A steel post stands on a square aluminium tube, 30 × 30 × 2.5, and its 12 mm root goes down through the tube to a nut underneath. Please design the bush that lines this passage.

The post's 24 mm foot bears on the tube's top face. Below, a 25 mm washer and an M10 locknut, tightened to 20 N·m, bear on the bottom face. Both faces must stay flat for them. The post must stand square without shake, since it carries a pivoting bar and takes sideways knocks.

The bush is welded into the tube at both faces. The tube's ends are welded shut against two rails, and it has no other opening. The tube's hole will be cut 0.1 mm over whatever outside diameter you choose; keep it small, because the hole weakens the tube. One a year.

The nut clamps with about 20 / (0.2 × 0.010) = 10 kN. Thin tube walls would dish under that, so the bush runs the full 30 mm and carries the clamp from face to face.

Welding softens 6061 to about 110 MPa. A 16 mm bush would have 87 mm² of section and see 115 MPa. At 20 mm outside it has 200 mm² and sees 50 MPa, and it still lies fully under the foot and the washer.

It is turned from the same alloy as the tube, so that the two weld well. A 2 mm chamfer round each end takes the weld, which is then dressed flush to keep the seats flat. Welding closes and bends the bore, so it is reamed to 12.05 mm afterwards. Turned at that size, it would leave the reamer too little to cut, so the bush is turned with a bore of 11.7 mm. Its ends are chamfered 0.675 mm inside, of which the reamer leaves 0.5 mm to lead the post in.

The bush plugs the tube's last opening, and hot air would blow through the closing weld. So the tube's designer is asked for a 4 mm vent in its bottom face, drilled before welding, 25 mm along from the post's axis, where it clears the washer by 10.5 mm.

CAD program (CadQuery, mm):

```python
"""Post bush."""

import cadquery as cq

BEAM = 30
WELD_CHAMFER = 2
LEAD_IN = 0.5
REAM = 0.35  # left in the bore, which is reamed to 12.05 after welding
BAR_BEARING = (12, 28, 8, 17.1)  # 6001
POST_BUSH_D = 20


def sleeve(outside, bore, length):
    return cq.Workplane("XY").circle(outside / 2).circle(bore / 2).extrude(length)


POST_BUSH = (POST_BUSH_D, BAR_BEARING[0] + 0.05 - REAM, BEAM)


def weld_bush(outside, bore, length):
    return (
        sleeve(outside, bore, length)
        .edges(cq.selectors.RadiusNthSelector(-1))
        .chamfer(WELD_CHAMFER)
        .edges(cq.selectors.RadiusNthSelector(0))
        .chamfer(LEAD_IN + REAM / 2)
    )


result = weld_bush(*POST_BUSH)
```
